In a sampler, a belt moves the cup rack by one place for each turn of the idler shaft. We need to see each turn, so that lost motor steps are noticed.

Datum: the pulley's rear face, on the shaft's axis.

- Shaft: 4.98 mm, running on to the rear.
- A ball bearing's inner ring, 8.5 mm across, faces the pulley 13.5 mm behind the datum. The pulley must be kept at that distance.
- A slotted optical sensor stands beside the shaft. Its slot is 3.1 mm wide, centred 6.75 mm behind the datum; its arms' tips are 8.2 mm from the axis, its floor 15.8 mm. The beam crosses at 11 mm.
- A closed trough lies 9.75 mm above the axis, as far as 1.5 mm behind the datum.
- Speed: one turn a second. Absolute angle doesn't matter.
- 100 a year.

One hole in a disc gives one pulse a turn. At a radius of 11 mm the disc moves at 69 mm/s, so a 2 mm hole lets light through for about 29 ms, which is easy to read.

The disc is 29 mm across and 1.5 mm thick. It stays 1.3 mm off the slot's floor and has 0.8 mm on each side. Its 14.5 mm radius won't pass under the trough, so it sits 6 mm back, behind the trough, on a hub that does: 13 mm across, with 3.25 mm to spare.

The hub's wall is 4 mm thick, just enough for an M3 x 4 set screw, and clears the sensor's arms by 1.7 mm. Behind the disc an 8 mm nose touches only the bearing's inner ring. The full length of 13.5 mm thus spaces the pulley, and no separate collar is needed.

But for two small holes it is round about one 5 mm bore, so it is turned from aluminium, then drilled, and anodised.

CAD program (build123d, mm):

```python
"""Index disc. Turns once for each cup, and shows lost steps. It sits at any angle: cups are counted from the rack's home position, and each homing run notes where its hole passes.
The origin is the datum, on the pulley's rear face, and z runs to the rear along the shaft."""

from build123d import *

UP = (0, 0, 1)
DOWN = (0, 0, -1)
FRONT = (0, -1, 0)
ON_BASE = (Align.CENTER, Align.CENTER, Align.MIN)
SHEET = 1.5
M3 = 3
LEAD_IN = 0.4
IDLER_Y = 12.5
BEARING = (5, 16, 5)
BEARING_FLANGE = (18, 1)
PULLEY_Y = -2
DISC_D, DISC_T, DISC_Y, DISC_HUB, DISC_NOSE, DISC_SCREW, INDEX_R, INDEX_D = 29, 1.5, 4, 13, 8, 3, 11, 2


def place(point, way=UP, across=None):
    """A location at point, with its z along way."""
    return Location(Plane(point, x_dir=across, z_dir=way))


def holes(points, way, d, depth=SHEET, mouth=0):
    """Plain holes that run from the points along way, with a 90 degree mouth of that diameter."""
    with Locations(*[place(p, way) for p in points]):
        Cylinder(d / 2, depth, align=ON_BASE, mode=Mode.SUBTRACT)
        if mouth:
            Cone(mouth / 2, d / 2, (mouth - d) / 2, align=ON_BASE, mode=Mode.SUBTRACT)


def outline(plane, points):
    """A sketch on plane through the points (a, b) or (a, b, corner radius)."""
    with BuildSketch() as shape:
        Polygon(*[p[:2] for p in points], align=None)
        for p in points:
            if len(p) > 2:
                fillet(shape.vertices().sort_by_distance((p[0], p[1], 0))[0], p[2])
    face = shape.face()
    return plane * (face if face.normal_at().Z > 0 else -face)


def turned(points):
    """A solid of revolution about z through the points (radius, z)."""
    revolve(outline(Plane.XZ, points), Axis.Z)


length, start = IDLER_Y - BEARING_FLANGE[1] - PULLEY_Y, DISC_Y - PULLEY_Y
with BuildPart() as disc:
    turned([(0, 0), (DISC_HUB / 2, 0), (DISC_HUB / 2, start), (DISC_D / 2, start), (DISC_D / 2, start + DISC_T), (DISC_NOSE / 2, start + DISC_T), (DISC_NOSE / 2, length), (0, length)])
    holes([(0, 0, length)], DOWN, BEARING[0], length, BEARING[0] + 2 * LEAD_IN)
    holes([(0, DISC_HUB / 2, DISC_SCREW)], FRONT, M3, DISC_HUB / 2)
    holes([(INDEX_R, 0, start)], UP, INDEX_D, DISC_T)

result = disc.part
```
